- Ends a robot's upper-arm tube and carries its elbow. Datum: the tube's end face and axis; forward is away from the tube.
- Tube: 38 mm outside, bored to 36.4 mm for 20 mm. Three 3.1 mm holes, 120° apart, lie 7 mm behind its end, one of them midway round between the elbow's two brackets.
- The elbow servo is 44 mm high. Its rear face is 7.5 mm forward, and a brake 16 mm in diameter stands 10 mm back out of it.
- Two flat brackets lie on the servo's top and bottom and reach back over this piece. Each has one 3.4 mm screw hole on the middle line and two 3 mm dowel holes 9 mm to each side, all 3.5 mm forward.
- Loads: 12 N·m bending, 10 N·m twist.
- Mass here loads the shoulder drive.
- Needed: 5 a year.

The piece has to be round in the tube and flat for the brackets. I turn it from 6061 and then mill four flats on its head.

The spigot is 36.32 mm in diameter, 0.08 mm under the bore, and 13 mm long; the head's shoulder bears on the tube's end. Three M3 threads in its wall meet the tube's holes. Twist loads each screw with 10 / (3 × 0.018) = 185 N.

The head is 7 mm thick and 44 mm high, exactly as high as the servo, so both brackets lie flat across the two. It stops 0.5 mm short of the servo. Each bracket's flat has one M3 thread between two dowel holes, 5 mm deep. When the arm bends toward one bracket, they share a push and pull of 12 / 0.044 = 270 N, and the dowels keep them from shifting. The other two flats bring the head to the tube's 38 mm. A 29 mm through bore takes the brake and saves mass.

The model, in CadQuery:

```python
"""Tube plug. Its head is as high as the servo and carries both elbow brackets; the servo's brake lies in its bore.
The origin is on the axis, in the head's front face, 7 mm forward of the tube's end; z points forward, and the brackets lie at +x and -x."""

from math import radians, tan
import cadquery as cq

DOWEL_DEPTH = 5
EDGE = 0.4
SHAFT_DOWEL = 3
TUBE_D = 38
PLUG_D = 51
PLUG_HEAD = 7
PLUG_L = 20
PLUG_BORE = 29
PLUG_PIN = 14
PLUG_SEAT = 36.4
BRACKET_DOWEL_Y = 9
ELBOW_SERVO_HEIGHT = 44
SIDES = (1, -1)
TUBE_ANGLES = (90, 210, 330)


def drilled(x, d, depth):
    """A blind hole with the drill's point."""
    point = d / 2 / tan(radians(59))
    return (
        cq.Workplane("XY")
        .polyline([(x, 0), (x, d / 2), (x - depth, d / 2), (x - depth - point, 0)])
        .close()
        .revolve(360, (0, 0, 0), (1, 0, 0))
    )


# The half section of a turned piece, with its corners chamfered
seat_r = (PLUG_SEAT - 0.08) / 2
head_r = PLUG_D / 2
bore_r = PLUG_BORE / 2
PLUG_SECTION = [
    (seat_r - EDGE, -PLUG_L),
    (seat_r, -PLUG_L + EDGE),
    (seat_r, -PLUG_HEAD),
    (head_r - EDGE, -PLUG_HEAD),
    (head_r, -PLUG_HEAD + EDGE),
    (head_r, -EDGE),
    (head_r - EDGE, 0),
    (bore_r + EDGE, 0),
    (bore_r, -EDGE),
    (bore_r, -PLUG_L + EDGE),
    (bore_r + EDGE, -PLUG_L),
]

plug_flats = (
    cq.Workplane("XY")
    .rect(ELBOW_SERVO_HEIGHT, TUBE_D)
    .extrude(-PLUG_L)
    .edges("|Z")
    .fillet(1)
)

plug = (
    cq.Workplane("XZ")
    .polyline(PLUG_SECTION)
    .close()
    .revolve(360, (0, 0, 0), (0, 1, 0))
    .intersect(plug_flats)
)

plug_screws = (
    cq.Workplane("YZ", origin=(0, 0, -PLUG_HEAD / 2))
    .circle(3 / 2)
    .extrude(ELBOW_SERVO_HEIGHT / 2, both=True)
)
plug = plug.cut(plug_screws)

dowel = drilled(ELBOW_SERVO_HEIGHT / 2, SHAFT_DOWEL, DOWEL_DEPTH)
for s in SIDES:
    hole = dowel.translate((0, s * BRACKET_DOWEL_Y, -PLUG_HEAD / 2))
    plug = plug.cut(hole).cut(hole.mirror("YZ"))

tap = cq.Workplane("YZ", origin=(PLUG_SEAT / 2, 0, -PLUG_PIN)).circle(3 / 2).extrude(-5)
for angle in TUBE_ANGLES:
    plug = plug.cut(tap.rotate((0, 0, 0), (0, 0, 1), angle))

result = plug
```
